Each of the drone's four arms folds on one pin. Please design it. Measure along its axis from the middle of the joint. Two fixed ears cover 14 to 22 mm on each side, with bronze bushes of 10.02 mm bore, whose 2 mm flanges lie on the ears' outer faces. The arm's two ears cover 24 to 32 mm, with 10 mm reamed holes. Outside one arm ear lies a disc spring, 20 by 10.2 mm, which must be held at a height of 1.2 mm so that it brakes the swing.

At peak thrust the rotor lifts with 370 N, 660 mm from the pin. Assume that the pin takes this whole moment through the ears. The arm is swung by hand. The joint lives in water and detergent, and a depot must be able to take the pin out with hand tools. We need 4,000 a year.

The moment is 370 N × 0.66 m = 244 N m. The arm's ears are 56 mm apart between their middles, so each loads the pin with 4.4 kN. The next fixed ear is 10 mm away, which gives 44 N m. The 5 mm drill hole for the end's thread reaches past that place, so this is about 475 MPa in a 10 mm pin. Soft 304 stainless would bend at that. I use stainless 420, turned, hardened to 48 HRC and ground to 9.98 mm, which leaves 0.04 mm in the bushes.

The shank is 65.2 mm long: 64 mm over the ears and 1.2 mm for the spring. Its length therefore sets the spring's height, however hard the end is tightened. The head is 16 mm across and 3 mm thick, with 13 mm spanner flats. An M6 thread, 13 mm deep in the other end, takes a screw and washer, so the pin comes out with a spanner and a key.

The part in CadQuery (millimetres):

```python
"""Hinge pin. Hardened and ground. Its end screw draws the head down on the disc spring, which closes the arm's ears on the bushes' flanges.
z = 0 is the underside of the head, 33.2 mm from the middle of the joint; the shank runs down from it."""

from math import radians, tan
import cadquery as cq

PIN_D = 10
SLEEVE_EAR = (24.05, 32)
DISC_SPRING = (20, 10.2, 1.2)


def tapped(at, size, pitch, tap_depth):
    """A coarse metric thread of that depth, up from at; the drill goes on past it."""
    r, wide = (size - pitch) / 2, size / 2
    depth = tap_depth + 2 * pitch + 0.3 * size
    point = r / tan(radians(59))
    return (
        cq.Workplane("XZ", origin=at)
        .polyline([(0, -1), (wide, -1), (wide, tap_depth), (r, tap_depth), (r, depth - point), (0, depth)])
        .close()
        .revolve(360, (0, 0, 0), (0, 1, 0))
    )


PIN_L, PIN_R, PIN_HEAD, PIN_FLATS = 2 * SLEEVE_EAR[1] + DISC_SPRING[2], PIN_D / 2 - 0.01, (16, 3), 13

head_r, head_h = PIN_HEAD[0] / 2, PIN_HEAD[1]
pin = (
    cq.Workplane("XZ")
    .polyline([(0, -PIN_L), (PIN_R - 0.5, -PIN_L), (PIN_R, 0.5 - PIN_L), (PIN_R, 0), (head_r, 0),
               (head_r, head_h - 0.5), (head_r - 0.5, head_h), (0, head_h)])
    .close()
    .revolve(360, (0, 0, 0), (0, 1, 0))
)

# spanner flats
flats = (
    cq.Workplane("XY", origin=(0, 0, 1))
    .pushPoints([(0, PIN_FLATS / 2 + 2.5), (0, -PIN_FLATS / 2 - 2.5)])
    .rect(20, 5)
    .extrude(4)
)

result = pin.cut(flats).cut(tapped((0, 0, -PIN_L), 6, 1, 13))
```
